- Job: spreads the load of one levelling screw under a machine post onto a concrete floor.
- Datum: the axis of the levelling screw, M24, which presses down with its flat end and turns during levelling.
- An M24 anchor rod stands 70 mm from that axis. Its hole in the concrete is drilled with a 28 mm masonry drill after the post has been set up, with this piece already in place.
- Load: up to 35 kN down from the screw. The rod's own pull goes into the post above.
- The concrete should see no more than about 10 MPa.
- Indoors, with grinding dust and occasional water.
- Needed: 480 a year.

The screw's end covers only about 400 mm², so 35 kN straight onto concrete would be some 86 MPa. A plate of 170 × 100 mm spreads it. The screw stands 35 mm off the plate's middle, so one end tends to lift; contact is then about 150 mm long and the peak pressure 2 × 35,000/(150 × 100) = 4.7 MPa.

The rod passes through the plate, 35 mm to the other side of the middle. This keeps the plate from walking when the level is corrected later. Its hole is 30 mm, so the 28 mm drill goes through with the plate in place.

It is cut from 38.1 mm S355 plate. Bending under the screw stays near 22 MPa, so the plate remains flat. Corners are rounded to 15 mm. After drilling it is tumbled to take off the sharp edges, then painted.

CAD program (CadQuery, mm):

```python
"""Floor plate. Takes the levelling screw; the anchor passes through it into the floor.

The origin is the middle of the underside: the levelling screw's axis stands at x = -35, the anchor's at x = 35.
"""

import cadquery as cq

T38 = 38.1

EAR, EAR_SCREWS = (170, 100), 70
ANCHOR_HOLE = 30  # passes the 28 mm masonry drill

result = (
    cq.Workplane("XY")
    .box(*EAR, T38, centered=(True, True, False))
    .edges("|Z")
    .fillet(15)
    .cut(cq.Workplane("XY").center(EAR_SCREWS / 2, 0).circle(ANCHOR_HOLE / 2).extrude(T38))
)
```
